The compressed air of a laboratory pump passes a felt tube that cleans and quietens it, inside a jar that users unscrew. This part holds the felt up. Heights count from the jar's inside floor.
- Felt tube: 16 mm outside, 10 mm inside, 30 mm long. Its top sits in a 16 mm nest whose floor is at 68.0 and whose mouth is at 64.4. Air enters the bore from above and must leave through the felt's wall.
- The felt's lower end must be closed, and both ends pressed lightly so that no air slips past.
- Jar: 31.2 mm inside at the floor with a 2 mm corner radius, 33 mm at the top. Centre the part in it.
- Air leaves through a 3.5 mm bore at the top, 13 mm off the axis.
- Up to 7.5 bar, equal on all sides; air perhaps 80 °C; some water.
- It lifts out with the jar. 10,000 a year.

Nothing loads this part but a slightly squeezed felt, so polypropylene will do; it ignores water and stands 80 °C at so little stress. It is one moulding: a cup for the felt on a hollow leg.

The cup's floor is 38.8 mm above the jar's. That leaves 29.2 mm below the nest for a 30 mm felt, a squeeze of 0.8 mm that seals both ends, and the solid floor closes the lower one. The cup is 22 mm tall and opens from 16 to 16.5 mm, so the felt drops in easily and stands straight while the jar is screwed on.

A closed cup would choke the felt, so three slots run up to its rim, 4 mm wide at the bottom and nearly 6 mm at the top. With the bare felt above the rim they expose over 400 mm², against 10 mm² in the outlet.

The foot spreads to 30 mm, with a bevel that clears the jar's corner, and so centres the holder. A flat on one side leaves room for the gate's stub.

CAD program (CadQuery, mm):

```python
"""Filter holder, upright as in use.

Its z = 0 is the cup's floor, 38.85 mm above the jar's inside floor.
The constants in _Z count from the axis of the air inlet above the jar.
"""

import cadquery as cq

CEILING_Z = -11.5
NEST_L = 3.6
JAR_L = 66
JAR_FLOOR = 3.5
GASKET_SQUEEZED = 1.25
FILTER_D = 16
FILTER_SQUEEZED = 29.2
CAGE_FLOOR = 1.6  # thickness of the foot
JAR_FOOT = [(13.5, 0), (15, CAGE_FLOOR)]  # centres the holder in its jar
GATE_FLAT_X = 13  # a flat on that foot keeps the gate's stub off the jar

NEST_Z = CEILING_Z + NEST_L  # the felt's top sits here
GASKET_Z = CEILING_Z - 0.7  # the gasket's seat stands proud of the ceiling
JAR_Z = GASKET_Z - GASKET_SQUEEZED
JAR_FLOOR_Z = JAR_Z - JAR_L + JAR_FLOOR
HOLDER_LEG = NEST_Z - FILTER_SQUEEZED - JAR_FLOOR_Z

r, wall = FILTER_D / 2, 1.5
foot = [(u, v - HOLDER_LEG) for u, v in ((r + 0.5, 0), *JAR_FOOT, (r + wall + 0.7, CAGE_FLOOR))]
holder = (
    cq.Workplane("XZ")
    .polyline([(0, 0), (r, 0), (r + 0.25, 22), (r + wall, 22), *foot[::-1], (r, -wall), (0, -wall)])
    .close()
    .revolve(360, (0, 0), (0, 1))
)

slot = cq.Workplane("YZ").polyline([(2, 4), (3, 23), (-3, 23), (-2, 4)]).close().extrude(12)
for k in range(3):
    holder = holder.cut(slot.rotate((0, 0, 0), (0, 0, 1), 120 * k))

beyond_flat = cq.Workplane("YZ", origin=(GATE_FLAT_X, 0, 0)).rect(40, 100).extrude(10)
holder = holder.cut(beyond_flat)

result = holder
```
